Design the connection between a carburetor's fuel hose and its die-cast aluminium pump cover. The cover offers a reamed hole, 5.0 mm across and 6.5 mm deep, with a flat face round its mouth. The hose has a 5 mm bore and needs at least 10 mm of grip. Up to 1 litre of petrol an hour is sucked through, with two-stroke oil and up to 10 % ethanol in it. The hose may be tugged with 20 N, and neither joint may leak air or let go. 100,000 are needed a year.

Both joints have to hold by their shape, without thread or sealant. Free-cutting brass C360 resists the fuel and turns quickly from bar, complete in one chucking.

The shank is 6 mm long and 5.025 mm across, a light press in the 5.0 mm hole. A small barb 1.3 mm below the shoulder rises to about 5.1 mm and bites into the aluminium. The last 0.5 mm tapers to lead it in. The shoulder, 5.5 mm across, stops it on the flat face.

Outside, 11.8 mm takes the hose. The 5.5 mm stem stretches the 5 mm bore, and a 6 mm bead near the end resists the tug. The 3 mm bore passes a litre an hour at only 40 mm/s and leaves a 1 mm wall in the press fit. The pull-off force of both joints is to be tested.

The model, in FreeCAD:

```python
"""Fuel nipple."""

import FreeCAD as App
import Part
from FreeCAD import Vector

PRESS_FIT, BARB = 0.025, 0.035  # of the fuel nipple
NIPPLE_D, NIPPLE_L, BEAD_D, NIPPLE_SEAT, NIPPLE_SHANK, NIPPLE_BORE = 5.5, 11.8, 6, 5, 6, 3


def barbed(seat, length):
    """Corners of a shank that is pressed into a reamed seat, from its shoulder to its lead-in."""
    r = (seat + PRESS_FIT) / 2
    return [(r, 0), (r, -1.2), (r + BARB, -1.3), (r, -2.5), (r, 0.5 - length), (r - 0.15, -length)]


NIPPLE = [(NIPPLE_D / 2 - 0.2, NIPPLE_L), (NIPPLE_D / 2, NIPPLE_L - 0.6), (BEAD_D / 2, NIPPLE_L - 1), (BEAD_D / 2, NIPPLE_L - 2), (NIPPLE_D / 2, NIPPLE_L - 2.6),
          (NIPPLE_D / 2, 0), *barbed(NIPPLE_SEAT, NIPPLE_SHANK)]
profile = [(NIPPLE_BORE / 2, NIPPLE_L), *NIPPLE, (NIPPLE_BORE / 2, -NIPPLE_SHANK)]

points = [Vector(r, 0, z) for r, z in profile]
face = Part.Face(Part.makePolygon(points + points[:1]))
result = face.revolve(Vector(0, 0, 0), Vector(0, 0, 1), 360)
Part.show(result)
```
